We need 384 million a year of the small cup that holds one sample in a PCR plate: 30 µL, with 1.5 mm free below the brim, cycled from 4 to 95 °C under a 105 °C lid. Heights count down from the top of the 1.6 mm polycarbonate deck it sits in. The deck's hole is 3.68 mm across at 0, 3.6 at 1.2, then steps to 3.97 and reaches 4 at the underside. A metal pocket, 3.5 across at 3.15 and tapering at 17.5° included, heats it; the wall may delay heat by a second. Cups stand at 4.5 pitch. Stacked plates repeat every 9.7 mm, cups in line, with 0.1 film between. The film must touch cups only, not the deck. Pipette tips need a 2.8 mouth and may land with 10 N, peeling pulls up to 12 N, and vapour adds 1.1 bar. It mustn't bind DNA.

Medical PP binds little DNA and flows into thin walls, so the well is injection moulded straight into its hole. PP barely sticks to other plastics, so shape holds it: a 4 mm rim over the deck takes the pipette's push, and a collar filling the step below takes the peel.

The cone matches the pocket at 17.5° with a 0.25 wall, which heat crosses in about 0.25² / 0.09 = 0.7 s. Continued to the deck's top it would be 4.47 across, almost the pitch, so it turns into a neck with a 0.29 wall.

A 3.1 mouth and 9.2 depth put 30 µL 2.3 below the brim. The rim stands 0.5 proud, so film touches only a flat ring 0.3 wide. The floor is 0.3 thick over a 0.6 flat for the gate. Overall height is 9.5; with film and a 0.1 gate stub that fills the 9.7 stack pitch, so stubs must be kept shorter.

The part in FreeCAD (millimetres):

```python
"""Well."""

import math

import FreeCAD as App
import Part
from FreeCAD import Vector

DECK_T = 1.6
HOLE_D = 3.6  # at its waist
HOLE_DRAFT = 2
COLLAR_D, COLLAR_H = 4, 0.4  # in a counterbore from below
RIM_D, RIM_H = 4, 0.5  # the sealing film lies on the rims
RIM_DRAFT = 5
MOUTH_D = 3.1
MOUTH_R = 0.1
NECK_D = 3.6  # outside, under the deck; keeps the wall even up to the collar
NECK_DRAFT = 1
NECK_BLEND_R = 10
WELL_DEPTH = 9.2  # with floor, gate stub and film it fills the 9.7 stack pitch
CONE_ANGLE = 17.5  # included; seats in the pockets of a 384-well cycler block
TIP_R = 0.75  # inside
WELL_T = 0.25
FLOOR_T = 0.3  # over the gate
GATE_PAD_D = 0.6
LEDGE = COLLAR_H - DECK_T  # heights in a well and its seat count from the top of the deck
TIP_CENTRE = RIM_H - WELL_DEPTH + TIP_R
TIP_Z = RIM_H - WELL_DEPTH - FLOOR_T
CONE_HALF = CONE_ANGLE / 2


def lean(height, angle):
    return height * math.tan(math.radians(angle))


def seat_profile():
    """Radius and height along a deck hole, from the underside to the top."""
    return [(COLLAR_D / 2, -DECK_T), (COLLAR_D / 2 - lean(COLLAR_H, HOLE_DRAFT), LEDGE),
            (HOLE_D / 2, LEDGE), (HOLE_D / 2 + lean(-LEDGE, HOLE_DRAFT), 0)]


def cone_normal():
    """Outward from a well's cone, in the XZ plane."""
    return Vector(math.cos(math.radians(CONE_HALF)), 0, -math.sin(math.radians(CONE_HALF)))


def cone_foot(radius):
    """Where a well's round tip runs tangent into its cone."""
    return Vector(0, 0, TIP_CENTRE) + cone_normal() * radius


def neck_foot(foot, top):
    """Where the cone that rises from foot meets the neck that hangs from top."""
    length = (foot.x + lean(top.z - foot.z, CONE_HALF) - top.x) / (lean(1, CONE_HALF) - lean(1, NECK_DRAFT))
    return top - Vector(lean(length, NECK_DRAFT), 0, length)


def arc(start, end, centre):
    """The shorter arc from start to end."""
    middle = centre + ((start + end) * 0.5 - centre).normalize() * (start - centre).Length
    return Part.Arc(start, middle, end).toShape()


def revolved(edges):
    return Part.Face(Part.Wire(edges)).revolve(Vector(0, 0, 0), Vector(0, 0, 1), 360)


def well_outside():
    foot, top = cone_foot(TIP_R + WELL_T), Vector(NECK_D / 2, 0, -DECK_T)
    shoulder, pad = neck_foot(foot, top), Vector(GATE_PAD_D / 2, 0, TIP_Z)
    # the tip leaves the cone at a tangent and ends at the gate pad
    across = foot - pad
    tip_radius = across.dot(across) / (2 * across.dot(cone_normal()))
    tip = arc(pad, foot, foot - cone_normal() * tip_radius)
    points = [foot, shoulder, top]
    points += [Vector(r, 0, z) for r, z in seat_profile()]
    points += [Vector(RIM_D / 2, 0, 0), Vector(RIM_D / 2 - lean(RIM_H, RIM_DRAFT), 0, RIM_H),
               Vector(0, 0, RIM_H), Vector(0, 0, TIP_Z), pad]
    return revolved([tip] + Part.makePolygon(points).Edges)


def well_inside():
    floor, foot, mouth = Vector(0, 0, TIP_CENTRE - TIP_R), cone_foot(TIP_R), Vector(MOUTH_D / 2, 0, RIM_H)
    corner = neck_foot(foot, mouth)
    down, up = (foot - corner).normalize(), (mouth - corner).normalize()
    half_turn = math.radians(CONE_HALF - NECK_DRAFT) / 2
    setback = NECK_BLEND_R * math.tan(half_turn)
    blend_start, blend_end = corner + down * setback, corner + up * setback
    blend_centre = corner + (down + up).normalize() * (NECK_BLEND_R / math.cos(half_turn))
    return revolved([
        arc(floor, foot, Vector(0, 0, TIP_CENTRE)),
        Part.LineSegment(foot, blend_start).toShape(),
        arc(blend_start, blend_end, blend_centre),
    ] + Part.makePolygon([blend_end, mouth, Vector(0, 0, RIM_H), floor]).Edges)


well = well_outside().cut(well_inside())
mouth_edges = [e for e in well.Edges
               if abs(e.CenterOfMass.z - RIM_H) < 1e-4 and abs(e.Length - math.pi * MOUTH_D) < 1e-3]
result = well.makeFillet(MOUTH_R, mouth_edges)
Part.show(result)
```
